- Gives a bare metal floor under an electronics tray, to which cable screens and an earth wire are bonded.
- Datum: the middle of a powder-coated steel base. A flat area of 410 x 620 mm is free there, with M6 threads.
- Screen clamps: screws at (-182, ±122) and (-182, ±152).
- Earth wire: (60, 285).
- Cable clips: (184, ±67), (-40, ±286) and (-181, 205).
- The tray stands on 10 mm sleeves at (-146, ±212), (118, ±222), (135, 0) and (-63, 0).
- The contact faces must stay bright for years indoors, without paint.
- 60 a year.

Paint insulates, and bare mild steel would rust under the clamps. Stainless 304 needs no coating, so the whole surface can serve as a bonding face. The plate is laser-cut from 2 mm sheet and polished.

It measures 400 x 606 mm with 6 mm corners, which keeps it 5 mm or more inside the flat area and still takes in every clamp, clip and sleeve listed. It stays flat, so the tray's sleeves and the cable clips all start from one level.

All 28 holes are 6.6 mm, for M6 screws into the base. Twelve of these hold the plate itself, three at each corner; the others are shared with the tray, the clips, the clamps and the earth wire. The screws also tie the plate to the base electrically. The earth path should be measured on each machine, since the base's paint lies between the two faces.

The part in build123d (millimetres):

```python
"""Tray plate."""

from build123d import *

LEGS = range(1, 7)  # leg 1 lies at 30 degrees, and the others follow every 60
BOTH = (1, -1)
CLEARANCE = {2: 2.4, 3: 3.4, 4: 4.5, 6: 6.6, 8: 9, 10: 11}
BASE_W = 1540
BASE_T = 10
GEAR_U = 594
SHAFT_T = -146
BOX_X = 266
HOOD_FACE = 148
HOOD_OFFSET = -8
THIN = 1.5
HOOD_TAB_AT = 26
HOOD_SCREW = 63
BRACKET_AT = 112
BRACKET_T = 3
BRACKET_SCREWS = [(22, y) for y in (-24, 24)]
MAT_L, MAT_W, MAT_T, MAT_R = 400, 606, 2, 6  # the bright plate under the tray
MAT_SCREWS = [(i * x, j * y) for x, y in ((156, 282), (186, 282), (186, 252)) for i in BOTH for j in BOTH]
TRAY_LIFT = 10
TRAY_Z = BASE_T + MAT_T + TRAY_LIFT
TRAY_FLOOR = TRAY_Z + THIN
TRAY_SCREWS = [(-146, -212), (-146, 212), (118, -222), (118, 222), (135, 0), (-63, 0)]
EARTH_SCREW = (60, 285, BASE_T + MAT_T)
CLIP_REACH = 13
CLIP_T = 2
RING_CLIP_U, SENSOR_LANE_U, SENSOR_LANE_T, OUTER_CLIPS_T = 485, 673, 85, (-28, 40)
TRAY_CLIPS = {1: [], 2: [(-30, 208, 0)], 3: [(-30, 253, 180)]}  # x, y, heading
MAT_CLIPS = {1: [(184, 80, 180), (-182, 135, 180)], 2: [(-53, 286, 270), (-182, 165, 180)], 3: []}  # x, y, heading
RIM_Y = BASE_W / 2 - 4
BREAKER_X = 3
BREAKER_DEPTH = 68
BREAKER_FEET = 138
BREAKER_FOOT_T = 3
PANEL_X = -195
PANEL_T = 3
PANEL_SCREWS = [(22, y) for y in (-40, 40)]
SOCKET_SPAN = 44
MAINS_CLIP_AT = (-40, RING_CLIP_U, BASE_T)
STOP_CLIPS_AT = [(PANEL_X + SOCKET_SPAN / 2, y, BASE_T) for y in (SENSOR_LANE_U, RING_CLIP_U)]
USB_CLIPS_AT = [*((PANEL_X - SOCKET_SPAN / 2, y, BASE_T) for y in (SENSOR_LANE_U, RING_CLIP_U)), (-194, 205, BASE_T + MAT_T)]


def point(place, x=0, y=0, z=0):
    return (place * Pos(x, y, z)).position


def hand(k):
    """+1 where the motor points anticlockwise round the base, -1 where it points clockwise."""
    return -1 if k % 2 else 1


def leg(k, u, t, z):
    """A place on leg k, with x outward and z up."""
    return Rot(0, 0, 60 * k - 30) * Pos(u, hand(k) * t, z)


def hood(k):
    return leg(k, GEAR_U + HOOD_FACE, SHAFT_T + HOOD_OFFSET, BASE_T)


def bracket(k):
    return leg(k, GEAR_U + BRACKET_AT, SHAFT_T, BASE_T)


def twin(k):
    """The leg behind the middle that leg k mirrors, and the sign of its y."""
    return (k, 1) if k <= 3 else (7 - k, -1)


def motor_clips(k):
    """Clips lie with x along their cable and the screw toward +y."""
    j, sign = twin(k)
    on_ring = leg(k, RING_CLIP_U, SHAFT_T + BOX_X, BASE_T) * Rot(0, 0, 90 - 90 * hand(k))
    return [on_ring, *(Pos(x, sign * y, TRAY_FLOOR) * Rot(0, 0, heading if sign > 0 else 180 - heading) for x, y, heading in TRAY_CLIPS[j])]


def sensor_holds(k):
    """From the sensor to the board."""
    j, sign = twin(k)
    return [*(leg(k, SENSOR_LANE_U, t, BASE_T) * Rot(0, 0, -90) for t in OUTER_CLIPS_T),
            leg(k, RING_CLIP_U, SENSOR_LANE_T, BASE_T) * Rot(0, 0, 90 + 90 * hand(k)),
            *(Pos(x, sign * y, BASE_T + MAT_T) * Rot(0, 0, heading if sign > 0 else 180 - heading) for x, y, heading in MAT_CLIPS[j])]


def sensor_clips(k):
    return sensor_holds(k)[:-1]


def screen_clamp(k):
    return sensor_holds(k)[-1]


BREAKER = Pos(BREAKER_X, RIM_Y, BASE_T)
PANEL = Pos(PANEL_X, RIM_Y, BASE_T) * Rot(0, 0, -90)
MOTOR_CLIPS = [place for k in LEGS for place in motor_clips(k)]
MAINS_CLIP, *RIM_CLIPS = (Pos(at) * Rot(0, 0, -90) for at in [MAINS_CLIP_AT, *USB_CLIPS_AT])
RIM_CLIPS += [Pos(at) * Rot(0, 0, 90) for at in STOP_CLIPS_AT]
SENSOR_CLIPS = [place for k in LEGS for place in sensor_clips(k)] + RIM_CLIPS
CLIP_SCREWS = [point(place, 0, CLIP_REACH, CLIP_T) for place in [*MOTOR_CLIPS, *SENSOR_CLIPS, *map(screen_clamp, LEGS), MAINS_CLIP]]
RIM_BOLTS = [*(point(BREAKER, side * BREAKER_FEET / 2, -BREAKER_DEPTH / 2, BREAKER_FOOT_T) for side in BOTH), *(point(PANEL, x, y, PANEL_T) for x, y in PANEL_SCREWS)]
BRACKET_BOLTS = [point(bracket(k), x, y, BRACKET_T) for x, y in BRACKET_SCREWS for k in LEGS]
HOOD_BOLTS = [point(hood(k), -HOOD_TAB_AT, side * HOOD_SCREW, THIN) for side in BOTH for k in LEGS]
BASE_TAPS = [(p.X, p.Y) for p in CLIP_SCREWS + BRACKET_BOLTS + RIM_BOLTS + HOOD_BOLTS if p.Z < TRAY_Z] + MAT_SCREWS + TRAY_SCREWS + [EARTH_SCREW[:2]]
MAT_HOLES = [(x, y) for x, y in BASE_TAPS if abs(x) < MAT_L / 2 and abs(y) < MAT_W / 2]

with BuildPart() as part:
    with BuildSketch():
        RectangleRounded(MAT_L, MAT_W, MAT_R)
        with Locations(*MAT_HOLES):
            Circle(CLEARANCE[6] / 2, mode=Mode.SUBTRACT)
    extrude(amount=MAT_T)

result = part.part
```
